A foam drone's wings slide onto the body on two carbon tubes, and each wing needs a root fitting that holds the tubes and the servo plug at their spacing, so that any wing fits any body, and that clicks home and lets go at a hand pull of 20 to 40 N. From a datum on the root face midway between the tubes, with x outboard and y aft, the 8 mm tube runs along x at y −26.5 and the 6 mm tube at y 26.5, both passing through; the plug, 14 × 7.8 mm and 2.6 mm high, lies on the axis with its face at x −2.6, and the body's ABS keeper is a block 12 mm wide from x −3 to −19, square at its inner end. Inboard there is room to x −32, 23 mm wide, and outboard 12 mm of height; flight pulls at most 3 N, and 20,000 are needed a year.

One moulding sets all three spacings, so none depends on foam. PC-ABS suits it: the prongs must bend at every fitting and not creep.

- **Yoke.** A bar 2.6 mm thick joins two eyes, each 5 mm long with 1.3 mm walls, bored 0.1 mm over the tubes for glue. A tunnel between them holds the plug.
- **Prongs.** Two arms, 2.4 mm thick and 6 mm high, reach past the keeper and hook 1.3 mm behind it. Over 22 mm of free length that strains them 1.5 × 2.4 × 1.3 / 22² = 1.0%. Every fitting pulls open the corner inside each prong's root, at x 2. Left sharp, it may crack there, so it has a radius of 1 mm.
- **Release.** The hook's back face slopes at 45°, so a pull cams it open. Each prong pushes with about 5.8 N, and the friction of dry PC-ABS on ABS is about 0.4 to 0.5. At 0.4 the pull is 2 × 5.8 × (0.4 + 1) / (1 − 0.4) = 27 N, and at 0.5 it is 35 N. A face at 60° would nearly lock: it takes 2 × 5.8 × (0.4 + 1.73) / (1 − 0.69) = 80 N at 0.4 and about 190 N at 0.5, far over the limit of 40 N. By the same sum, 45° keeps the pull within 20 to 40 N only for a friction of 0.27 to 0.55. Friction varies, so this must be tested.
- **Entry.** The tips slope to spread over the keeper, and end at x −26.6.

The shape is symmetrical about its middle plane, so one part serves both wings.

The model, in FreeCAD:

```python
"""Wing latch. The wing's root fitting: one moulding spaces both rods and the servo plug. Two prongs click behind the keeper, and must let go at a pull of 20 to 40 N."""

import math
import FreeCAD as App
import Part
from FreeCAD import Vector

GLUE_GAP = 0.1
JOINERS = [(222, 8), (275, 6)]  # y, diameter
LATCH_Y = (JOINERS[0][0] + JOINERS[1][0]) / 2
PLUG_L = 14
PLUG_W = 7.8
PLUG_H = 2.6
KEEPER_AT = -11
KEEPER_L = 16
KEEPER_HALF = 6
PLUG_FACE = -2.6  # the plug stops short of its socket in the body, so that it never keeps the prongs from clicking in
PRONG_T = 2.4
PRONG_H = 6
PRONG_BARB = 1.3
PRONG_RETURN = 45  # slope of the hook's back face; at 60 it would nearly lock behind the keeper
PRONG_GAP = 0.05
PRONG_ROOT = 2
PRONG_FILLET = 1  # inside the root, which every fitting pulls open
YOKE_X, YOKE_T, EYE_L, EYE_WALL = 3.4, 2.6, 5, 1.3


def tan(degrees):
    return math.tan(math.radians(degrees))


def rod(d, start, end):
    way = Vector(*end) - Vector(*start)
    return Part.makeCylinder(d / 2, way.Length, Vector(*start), way)


def latch_bores():
    """The eyes for both rods and the tunnel for the servo plug."""
    eyes = [rod(d + GLUE_GAP, (YOKE_X - 1, y - LATCH_Y, 0), (40, y - LATCH_Y, 0)) for y, d in JOINERS]
    width, height = PLUG_W + GLUE_GAP, PLUG_H + GLUE_GAP
    tunnel = Part.makeBox(40 - (PRONG_ROOT - 1), width, height, Vector(PRONG_ROOT - 1, -width / 2, -height / 2))
    return [*eyes, tunnel]


inner, outer = KEEPER_HALF + PRONG_GAP, KEEPER_HALF + PRONG_GAP + PRONG_T
catch, barb, root = KEEPER_AT - KEEPER_L / 2 - PRONG_GAP, KEEPER_HALF - PRONG_BARB, YOKE_X + YOKE_T
crest, tip = catch - (inner - barb) / tan(PRONG_RETURN), catch - 7.5

half = [(PLUG_FACE + PLUG_L, PLUG_W / 2 + EYE_WALL), (root, PLUG_W / 2 + EYE_WALL),
        (root, LATCH_Y - JOINERS[0][0]), (YOKE_X, LATCH_Y - JOINERS[0][0]), (YOKE_X, outer), (tip, outer), (tip, inner + 0.8), (crest - 1, barb), (crest, barb),
        (catch, inner), (PRONG_ROOT, inner)]


def plan(z, inset):
    """The latch's outline at height z, drawn in by inset."""
    corners = [Vector(x, y, z) for x, y in half] + [Vector(x, -y, z) for x, y in reversed(half)]
    points = []
    for i, corner in enumerate(corners):
        before = corner - corners[i - 1]
        after = corners (i + 1) if False else corners[(i + 1) % len(corners)] - corner
        n1 = Vector(0, 0, 1).cross(before.normalize())
        n2 = Vector(0, 0, 1).cross(after.normalize())
        points.append(corner + (n1 + n2) * (inset / (1 + n1.dot(n2))))

    # The fillets inside the root
    n = len(half)
    r = PRONG_FILLET + inset
    x, y = points[n - 1].x, points[n - 1].y
    bend = r * (1 - math.sqrt(0.5))
    upper = [Vector(x - r, y, z), Vector(x - bend, y - bend, z), Vector(x, y - r, z)]
    lower = [Vector(p.x, -p.y, z) for p in reversed(upper)]
    edges = Part.makePolygon(points[:n - 1] + [upper[0]]).Edges
    edges.append(Part.Arc(*upper).toShape())
    edges.append(Part.makeLine(upper[2], lower[0]))
    edges.append(Part.Arc(*lower).toShape())
    edges += Part.makePolygon([lower[2]] + points[n + 1:] + [points[0]]).Edges
    return Part.Wire(edges)


upper_half = Part.makeLoft([plan(0, 0), plan(PRONG_H / 2, PRONG_H / 2 * tan(0.6))], True, True)
lower_half = upper_half.mirror(Vector(0, 0, 0), Vector(0, 0, 1))
eyes = [rod(d + GLUE_GAP + 2 * EYE_WALL, (YOKE_X - 0.1, y - LATCH_Y, 0), (YOKE_X + EYE_L, y - LATCH_Y, 0)) for y, d in JOINERS]
latch = upper_half.fuse(lower_half).removeSplitter()
latch = latch.multiFuse(eyes).removeSplitter()
for bore in latch_bores():
    latch = latch.cut(bore)

result = latch.removeSplitter()
Part.show(result)
```
